An 800 V heating element lies in an earthed steel case and needs an insulating layer below it and another above. One design should serve both places, so 6,000 a year. Measured from the case's centre:

- Inside faces of the case: x = ±96.5 and y = ±31.8.
- Steel spacers fill two opposite corners, with inner faces at x = ±81 and y = ±23.5. Rivet tails and ears occupy the other two, within the same bounds.
- The live winding covers 132 × 38 mm. The live point nearest a spacer is at (−73.6, 14.0).
- Rivet heads on the live terminals come within 0.1 mm of the lower layer.

Creepage must be 11.4 mm, and the test is 1,500 V AC. The lower layer passes 120 W into the base, under 60 N of pressure. Expect up to 275 °C.

Insulation wants thickness and heat wants none. Mica sheet bears the temperature, and 0.5 mm of it, at about 24 kV/mm, should hold some 12 kV against the 1,500 V test. At 0.3 W/mK the same 0.5 mm costs 120/(0.132 × 0.038) × 0.0005/0.3 = 40 K. Doubling it would cost another 40 K.

The sheet has no holes, so no live part faces the case through an opening. It is 191.6 mm long and 62.2 mm wide, 0.7 mm clear of the walls. All four corners are cut away, leaving end tongues 46.4 mm wide that pass between the spacers. From the nearest live point to the cut corner is still about 11.6 mm.

Cutting all four corners alike makes the piece symmetrical, so it fits above or below and either way up. A steel-rule die cuts it, with 0.5 mm corner radii.

CAD program (build123d, mm):

```python
"""Liner. Lies between the bends, unbroken over and under all that is live."""

from build123d import *

LENGTH = 195
WIDTH = 68
SHEET = 1
BEND_R = 1
FOLD = BEND_R + SHEET
SHELL_GAP = 0.2
COVER_W = WIDTH - 2 * (SHEET + SHELL_GAP)
EAR_Y = 27.5
EAR_X = LENGTH / 2 - SHEET - SHELL_GAP
SPACER_L = 13
SPACER_W = 8
SPACER_PLAY = 0.3
SPACER_X = EAR_X - FOLD - SPACER_PLAY - SPACER_L / 2
LINER_T = 0.5
MICA_PLAY, LINER_PLAY, MICA_R = 0.3, 0.7, 0.5
FACE_L = 2 * (SPACER_X - MICA_PLAY) - SPACER_L  # between the spacers
TONGUE_W = 2 * (EAR_Y - MICA_PLAY) - SPACER_W


def mica_outline(play):
    """Fills the cover, but for the corners where spacers, ears and rivet tails stand."""
    with BuildSketch() as outline:
        Rectangle(LENGTH - 2 * (SHEET + play), TONGUE_W)
        Rectangle(FACE_L, COVER_W - 2 * (SHEET + play))
    return outline.sketch


with BuildPart() as liner:
    with BuildSketch() as outline:
        add(mica_outline(LINER_PLAY))
        fillet(outline.vertices(), MICA_R)
    extrude(amount=LINER_T)

result = liner.part
```
